Liquid that gets past the deck of our strip processor must not reach the mains supply, the mains inlet or the controller below. Design a roof for them. It hangs on the rear panel and carries only its own weight and the water.

Take positions from the cabinet's centre line, the rear panel's inner face and the base's top face.
- The controller lies from 20 to 260 mm right of centre and reaches 122 mm forward. The inlet reaches 261 mm right.
- The supply's top is 217 mm up.
- The rear panel's top lip hangs down to 266 mm.
- The right side panel's flange starts 276 mm right of centre.
- The rear panel has two 3.4 mm holes, at 25.6 mm right and 245.7 mm up, and at 245.3 mm right and 257.2 mm up. The panel is painted steel, and earthed.
- A drain in the base lies 8 mm left of centre, 65 mm forward.
- Motor, sensor, vacuum pump and fan leads from the left cross the centre line from about 5 to 120 mm forward, and run down to the controller's plugs. Some of them come down through the deck.

Wash solution and reagents are what will spill. We build 500 machines a year.

Water has to leave at the left, where the drain is, and nowhere else. The shield is a shallow channel, 272 mm long and 127 mm deep, mounted along the 3° line of the panel's holes. It falls 272 x sin 3° = 14 mm to the left.

A 10 mm lip stops water running off the front edge, onto the controller's plugs. The ends are open. The left one sheds its water 20 mm beyond the controller, and nothing runs uphill to the right one. In front the channel reaches 5 mm past the controller.

The water from the left end falls on the leads that cross beneath it, and can run down them into the controller's plugs. So can water that follows a lead through the deck, even if that lead crosses ahead of the channel. No shape of the shield stops that, so I ask the wiring's designer for a drip loop in every lead from the left. Clipped down to within 20 mm of the base, 30 to 60 mm left of centre, the lead rises at least 30 mm from there to the right before it drops into its plug, and is still rising where it passes the channel's left end. The water then drips off at the low point. Without these loops a spill can still reach the controller.

The rear flange is 16 mm high, with two holes for M3 clinch nuts, so the screws go in from outside the panel. The panel's paint can keep the shield from earth, and a mains wire that comes off its terminal could then make the shield and the screw heads outside live. So one of the two screws has an M3 toothed washer under its head, which bites through the paint. That screw and its clinch nut earth the shield, and the shield earths the other screw.

I chose 1 mm aluminium 5052, laser-cut and bent, because it stays wet after a spill and has no load to speak of. It weighs about 0.11 kg: 1.1 N x 63 mm / (272 x 1² / 6) = 1.5 N/mm² at the rear bend.

The model, in build123d, shows only the shield, without its screws, washer and clinch nuts:

```python
"""Drip shield, built level: x runs right from the middle of its length, y to the rear from the panel's inner face, z up from its underside.

In the cabinet this origin lies 136 mm right of centre and 241.5 mm above the base's top face, and the shield is turned 3 degrees about y, left end down.
"""

from build123d import *

THIN = 1
CLINCH = {3: (4.2, 6.3, 1.5), 4: (5.4, 7.9, 2)}  # shank, body, height
SHIELD = (272, 127)
SHIELD_HOLES = [(-110, 10), (110, 10)]
CUT = Mode.SUBTRACT


def holes(plane, d, points, reach=8):
    """Round holes that reach to both sides of the plane."""
    with Locations(plane), Locations(*points):
        Cylinder(d / 2, 2 * reach, mode=CUT)


def outline(*corners):
    """A polygon of (x, y) or (x, y, fillet)."""
    face = Face(Wire.make_polygon([c[:2] for c in corners]))
    for x, y, radius in (c for c in corners if len(c) == 3):
        face = face.fillet_2d(radius, [face.vertices().sort_by_distance((x, y, 0))[0]])
    add(face if face.normal_at().Z > 0 else -face)


def folded(plane, t, path, start, end):
    """Sheet that lies left of the path, with bends of inside radius t (or a corner's third number), from start to end along the plane's normal."""
    ways = [(Vector(b[:2]) - Vector(a[:2])).normalized() for a, b in zip(path, path[1:])]
    right, left = [], []
    for point, before, after in zip(path, ways[:1] + ways, ways + ways[-1:]):
        turn, inner = round(before.cross(after).Z), (*point, t)[2]
        away = Vector(0, 0, 1).cross(before + after) * t / (1 + before.dot(after))
        right.append((*point[:2], *[inner + t * (turn > 0)] * abs(turn)))
        left.append((point[0] + away.X, point[1] + away.Y, *[inner + t * (turn < 0)] * abs(turn)))
    with BuildSketch(plane.offset(start)) as section:
        outline(*right, *left[::-1])
    extrude(section.sketch, end - start)


with BuildPart() as shield:
    folded(Plane.YZ, THIN, [(-SHIELD[1], 10), (-SHIELD[1], 0), (0, 0), (0, 16)], -SHIELD[0] / 2, SHIELD[0] / 2)
    holes(Plane.XZ, CLINCH[3][0], SHIELD_HOLES)  # for clinch nuts; a toothed washer under one screw's head earths the shield

result = shield.part
```
